Under a mower's bumper are four deep bores, each with the head of an M6 screw at its bottom. Cut grass would pack them, and a screw that worked loose would drop in front of the blades. The cap you design closes one bore.

The bore is 15 mm across at its mouth, narrows by 1 degree a side and is 19 mm deep; the screw's head fills the last 4.6 mm. Round the mouth is a flat ring about 20 mm across, facing the ground. One 2.9 mm thread-forming screw holds the cap, 13 mm from the bore's axis. The bumper is ASA, in sun and wet grass. Each mower takes four, so 80,000 a year.

With a single screw beside the bore, something else must keep the cap in place. A spigot of 14.5 mm, 4.5 mm long, enters the bore, so the cap can't swing round its screw. Its sides lean 3 degrees to find the mouth easily.

The plate is 2 mm thick: a 19 mm disc that lies on the ring, with an ear 7.4 mm wide running out to the screw. The spigot ends about 10 mm from the M6 head, so a loose screw stays in the bore.

A solid plug would be thick and sink as it cools, so the middle is dished from below. Its roof is flat, 2.7 mm above the face that lies on the bumper, which leaves the roof 1.8 mm thick and the spigot's wall about 1.7 mm. A roof that sloped down to 0.5 mm at the dish's edge would leave 4 mm there, twice the plate, and still sink. ASA matches the bumper in weathering and in swelling with heat. The mould parts at the face that lies on the bumper and has no slides; at 80,000 a year, so simple a shape also suits several cavities.

The part in CadQuery (millimetres):

```python
"""Post cap. It keeps grass out of a bore under the bumper, and the M6 screw in it. z is up, from the face that lies on the bumper."""

import math
import cadquery as cq

CLEAR = {2.2: 2.6, 2.9: 3.4, 3: 3.4, 3.5: 4.1, 4: 4.5, 4.2: 4.9, 6: 6.6}
SLEEVE_R = 9.5
POST_CAP_T = 2
POST_EAR = 13


def tan(degrees):
    return math.tan(math.radians(degrees))


def section(*points):
    """A half section (radius, z), revolved about z."""
    return cq.Workplane("XZ").polyline(points).close().revolve(360, (0, 0, 0), (0, 1, 0))


r, t = SLEEVE_R, POST_CAP_T
ear = cq.Workplane("XY").center(POST_EAR / 2, 0).slot2D(POST_EAR + 7.4, 7.4).extrude(-t)

# A spigot in the bumper's bore, and a dish whose flat roof keeps the plastic about as thin as the plate
spigot = section((0, -t), (r - 2.25, -t), (r - 2.25, 0), (r - 2.25 - 4.5 * tan(3), 4.5), (0, 4.5))
dish = section((0, -t - 1), (5.6, -t - 1), (5.4, 2.7), (0, 2.7))

cap = (
    cq.Workplane("XY")
    .circle(r)
    .extrude(-t)
    .union(ear)
    .union(spigot)
    .cut(dish)
    .pushPoints([(POST_EAR, 0)])
    .hole(CLEAR[2.9])
)

result = cap
```
